A telescopic arm slides out when a fixed gear drives a toothed part on its side plate.

- Datum: the gear's axis with the arm drawn in; y outward, z up.
- Gear below: module 1.5, 20°, 19 teeth, 13.8 wide.
- Arm travel: −2 to +452 mm.
- Plate: vertical face with five 6.6 mm holes at z 25.25, y −525, −385, −245, −105 and +35. Screws are M5 and come through the plate. The plate's outer end is at y 85.
- Bearing blocks on the same face start at z 34.25.
- An inductive switch, 12 mm in diameter, faces outward at y −577.4, z 23.25. It must see steel within 4 mm while the arm is in.
- Force: 400 N rated, 550 N peak; frequent cycles, little grease.
- Mesh play is set at assembly.
- Two per robot, 600 a year.

The gear's pitch radius of 14.25 puts the pitch line at z 14.25 and the tooth tips at 12.75. The bearing blocks start at 34.25, so a height of 20 leaves 1.5 mm clear.

At 550 N a tooth sees 550 / (12 × 1.5 × 0.48) = 64 MPa, so strength is no issue at 12 mm width; wear is. Hence C45 with induction-hardened teeth. It is sawn from bright flat bar, and the teeth are then cut.

Travel alone would need about 460 mm of teeth. The rack is 660 long, because its rear end is also the switch's target, 2.5 mm from the sensing face. Its outer end finishes flush with the plate.

Five M5 threads go right through, so either face can lie against the plate and one part fits both arms. The plate's larger holes let the rack be set down on the gear over a feeler before the screws are tightened.

The part in CadQuery (millimetres):

```python
"""Rack, drawn flat: x is the brief's y and y is its z, with the gear's axis at (295, 413.75). The thickness runs along z."""

import math
import cadquery as cq

ARM_Y = 50
MODULE = 1.5
PINION_TEETH = 30
GEAR_TEETH = 19
PINION_R = MODULE * PINION_TEETH / 2
GEAR_R = MODULE * GEAR_TEETH / 2
REACH_Y = 295
REACH_Z = 377
GEAR_RISE = PINION_R + GEAR_R
RACK_W, RACK_H, RACK_HOLE_Z, RACK_HOLE_PITCH, RACK_GAPS = 12, 20, 439, 140, range(-122, 18)
RACK_LINE, RACK_PITCH = REACH_Z + GEAR_RISE + GEAR_R, math.pi * MODULE
RACK_ENDS = [REACH_Y + k * RACK_PITCH for k in (RACK_GAPS.start, RACK_GAPS.stop)]

RACK_HOLES = [ARM_Y + RACK_HOLE_PITCH * k for k in range(-2, 3)]

slope, tips, floor = math.tan(math.radians(20)), RACK_LINE - MODULE, RACK_LINE + 1.25 * MODULE
half = RACK_PITCH / 4
gaps = [(REACH_Y + (k + 0.5) * RACK_PITCH + s * (half - (z - RACK_LINE) * slope), z) for k in RACK_GAPS for s, z in ((-1, tips), (-1, floor), (1, floor), (1, tips))]
y0, y1 = RACK_ENDS
rack = (
    cq.Workplane("XY")
    .polyline([(y0, tips), *gaps, (y1, tips), (y1, tips + RACK_H), (y0, tips + RACK_H)])
    .close()
    .pushPoints([(x, RACK_HOLE_Z) for x in RACK_HOLES])
    .circle(5 / 2)
    .extrude(RACK_W)
)

result = rack
```
